This is the rear half of a robot's round body, 430 mm across, between a collar ending at 209 mm above the floor and a shoulder starting at 960 mm. A matching half meets it at both sides, where mounts at 212 mm radius offer M3 threads 4 degrees from each seam, at 275, 590 and 905 mm. Two flush doors, 50 by 512 mm, centred at 624 mm and 54 degrees either side of the rear middle, turn about vertical axes at 198 mm radius. At 30 degrees to one side come a 62 mm filler at 770 mm and a hose coupling at 424 mm; at 30 degrees to the other, the tank's level must be visible around 560 mm. The electrics need air low down. It is wiped with disinfectant daily, and 600 are made a year.

A plain half cylinder needs no mould of its own. ASA sheet of 3 mm is cut oversize and draped hot over a drum; only then is it trimmed, and every opening and countersunk screw hole cut in a jig. Extruded sheet shrinks when it is heated: 1% over the 630 mm between the outer screws would be 6 mm, and their holes have 0.2 mm to spare. At 600 a year this avoids a tool for a skin 749 mm high.

The panel runs from 210 to 959 mm, which leaves 1 mm seams. Its door openings are 3.5 mm larger than the doors all round. A door's outer corner swings at 29.4 mm from its axis and the opening's inner edge lies at 31.0 mm, so the door turns through.

The filler gets a 69 mm hole, the coupling 32 mm, and the level a 196 by 12 mm upright slot. Two round grilles of 3 mm slits at 323 mm let the electrics breathe. The middle stays closed at 853 mm, where the front half has 27 small holes for the loudspeaker. That stands behind the front half only: here the holes would serve nothing and let disinfectant in. Six flush M3 screws hold the panel along its side edges.

The part in CadQuery (millimetres):

```python
"""Rear panel. z = 0 is its foot, 210 above the floor, and its middle faces -y; the constants' bearings count from the robot's front."""

import math
import cadquery as cq

WALL = 3
SEAM = 1
BODY_R, BODY_Z = 215, 210
SHOULDER_Z = 960
BODY_H = SHOULDER_Z - SEAM - BODY_Z
SHUTTER_BEARINGS = (-54, 54, 126, -126)
DOOR_Z, DOOR_L, DOOR_W, DOOR_GAP = 624, 512, 50, 3.5
ROSE_Z, ROSE_R, ROSE_SLOT, ROSE_PITCH, ROSE_CROSS = 323, 29, 3, 6, 4
LEVEL_BEARING, LEVEL_Z, LEVEL_L, LEVEL_W = -150, 560, 196, 12
PANEL_SCREW_ZS, PANEL_SCREW_OFF = (275, 590, 905), 4
FILLER_BEARING, FILLER_Z, FILLER_D = 150, 770, 62
DRAIN_Z, DRAIN_WAY_D = 424, 32  # under the filler
CLEAR = {3: 3.4, 4: 4.5, 5: 5.5, 6: 6.6, 8: 9}  # clearance holes to ISO 273, medium
SINK_D = 6.72  # countersink for ISO 10642 M3


def facing(bearing, r, z):
    """A workplane on a round wall: x along the wall, y up it, z out of it."""
    s, c = math.sin(math.radians(bearing)), math.cos(math.radians(bearing))
    return cq.Workplane(cq.Plane(origin=(r * s, -r * c, z), xDir=(c, s, 0), normal=(s, -c, 0)))


def turn_of(arc, r):
    return math.degrees(arc / r)


def wall_cutter(r, bearing, z, length, width, slant):
    """Cutter for a hole, a slot with round ends, or a slanted slit of a grille in a round wall."""
    plane = facing(bearing, r + 1, z).transformed(rotate=(0, 0, slant))
    if slant % 90:
        outline = plane.rect(length, width)
    elif length > width:
        outline = plane.slot2D(length, width)
    else:
        outline = plane.circle(width / 2)
    return outline.extrude(-4 * WALL)


PANEL_SPAN = 180 - turn_of(SEAM, BODY_R)


def panel_openings():
    """Bearing from the panel's middle, height above its foot, length, width and slant of each opening."""
    found = []
    for bearing in SHUTTER_BEARINGS[:2]:
        found += [(bearing, DOOR_Z, DOOR_L + 2 * DOOR_GAP, DOOR_W + 2 * DOOR_GAP, 90), (bearing, ROSE_Z, ROSE_SLOT, ROSE_SLOT, 0)]
        for slant in (45, 135, 225, 315):
            s, c = math.sin(math.radians(slant)), math.cos(math.radians(slant))
            for across in (k * ROSE_PITCH for k in range(-2, 3)):
                start, end = abs(across) + ROSE_CROSS, math.sqrt(ROSE_R ** 2 - across ** 2)
                middle = (start + end) / 2
                x, y = middle * c - across * s, middle * s + across * c
                found.append((bearing + turn_of(x, BODY_R), ROSE_Z + y, end - start, ROSE_SLOT, slant))
    found.append((LEVEL_BEARING + 180, LEVEL_Z, LEVEL_L, LEVEL_W, 90))
    found += [(FILLER_BEARING - 180, z, d, d, 0) for z, d in ((FILLER_Z, FILLER_D + 2 * DOOR_GAP), (DRAIN_Z, DRAIN_WAY_D))]
    return [(bearing, z - BODY_Z, *shape) for bearing, z, *shape in found]


part = (
    cq.Workplane("XZ")
    .center(0, 0)
    .moveTo(BODY_R - WALL / 2, BODY_H / 2)
    .rect(WALL, BODY_H)
    .revolve(PANEL_SPAN, (0, 0, 0), (0, 1, 0))
    .rotate((0, 0, 0), (0, 0, 1), -90 - PANEL_SPAN / 2)
)

for opening in panel_openings():
    part = part.cut(wall_cutter(BODY_R, *opening))

for side in (-1, 1):
    part = (
        part.copyWorkplane(facing(side * (90 - PANEL_SCREW_OFF), BODY_R, 0))
        .pushPoints([(0, z - BODY_Z) for z in PANEL_SCREW_ZS])
        .cskHole(CLEAR[3], SINK_D, 90, depth=2 * WALL)
    )

result = part
```
